The belt pulley of a fast spray traverse turns on a shaft between two steel cheeks. This part holds the bearing at the shaft's blind end.

- Datum: the cheek's outer face, distances positive outward.
- Cheek: 10 mm thick, bored 62 mm, with four M8 threads on an 84 mm circle.
- Bearing: 25 × 52 × 15 mm, from −15 to 0. The shaft, 25 mm in diameter, ends at 0.
- The bearing at the other end stops the shaft from moving away from this part, but not toward it. This part must stop it that way, after the bearing has moved about half a millimetre outward.
- Radial load: up to 2 kN, always along the belt.
- For service the far bearing's housing comes off, and the shaft is pushed from this side, with the part in place, until that bearing is clear of its cheek and can be pulled off. The shaft has a 32 mm collar on this side of the pulley, whose bore is 28 mm, so it then comes out through this cheek, with the part off.
- Dry compartment. 60 needed a year.

Bearing seat and locating spigot must share one axis, so both are turned in one chucking from aluminium 6061 bar. The four 9 mm screw holes are then drilled in a jig.

The spigot is 61.96 mm in diameter and 15 mm long. It pilots in the cheek's 62 mm bore and reaches past the 10 mm cheek to surround the whole bearing. About 5 mm of wall is left round the 52 mm seat, and 2 kN over 52 × 15 mm presses it with only 2.6 MPa.

The seat ends 0.6 mm beyond the bearing's outer face, which gives the free movement, and its shoulder then stops the outer ring. A 45 mm recess goes deeper, to 3 mm, so the inner ring and the shaft's end touch nothing.

The flange, 104 × 12 mm, takes the screws. A 20 mm hole through its middle lets a drift reach the 25 mm shaft.

The model, in build123d:

```python
"""Bearing cap."""

import math
from build123d import *

CLEAR = {3: 3.4, 4: 4.5, 5: 5.5, 6: 6.6, 8: 9, 10: 11, 12: 13.5}
SHAFT_BEARING = (25, 52, 15)
SPIGOT_D, CAP_D, CAP_T, CAP_PCD, SHOULDER_D = 62, 104, 12, 84, 45
DRIFT_D = 20
CAP_RECESS = 3
END_PLAY = 0.6
Z = Vector(0, 0, 1)
ORIGIN = Vector(0, 0, 0)
CUT = Mode.SUBTRACT


def aim(point, way, across=None):
    """A place whose z axis points along way."""
    return Plane(point, x_dir=across, z_dir=way).location


def circle_of(d, count=4, first=45):
    """Evenly spaced points on a pitch circle."""
    turns = [math.radians(first + 360 * k / count) for k in range(count)]
    return [(d / 2 * math.cos(t), d / 2 * math.sin(t)) for t in turns]


def bosses(d, length, points, way=Z, mode=Mode.ADD):
    with Locations(*(aim(p, way) for p in points)):
        Cylinder(d / 2, length, align=(Align.CENTER, Align.CENTER, Align.MIN), mode=mode)


def holes(d, depth, points, way=Z):
    bosses(d, depth, points, way, CUT)


def outline(points, plane=Plane.XY):
    """A sketch through corners (u, v) or (u, v, radius)."""
    with BuildSketch(plane) as sketch:
        Polygon(*(p[:2] for p in points), align=None)
        for u, v, radius in (p for p in points if len(p) == 3):
            fillet(sketch.vertices().sort_by_distance((u, v, 0))[0], radius)
    return sketch.sketch


def turned(profile, mode=Mode.ADD):
    """Revolves (diameter, z) corners about Z."""
    revolve(outline([(p[0] / 2, *p[1:]) for p in profile], Plane.XZ), Axis.Z, mode=mode)


def bearing_spigot(end_play=0):
    """The profile that pilots in a drive cheek and seats a 6205, from its shoulder outward."""
    _, seat, width = SHAFT_BEARING
    pilot = SPIGOT_D - 0.04
    return [(SHOULDER_D, end_play), (seat, end_play), (seat, 0.5 - width), (seat + 1, -width),
            (pilot - 2, -width), (pilot, 1 - width), (pilot, 0)]


with BuildPart() as piece:
    turned([(0, CAP_RECESS), (SHOULDER_D, CAP_RECESS), *bearing_spigot(END_PLAY), (CAP_D, 0), (CAP_D, CAP_T - 1),
            (CAP_D - 2, CAP_T), (0, CAP_T)])
    holes(DRIFT_D, CAP_T, [ORIGIN])  # for a drift, to push the shaft along until the far bearing is free
    holes(CLEAR[8], CAP_T, circle_of(CAP_PCD))

result = piece.part
```
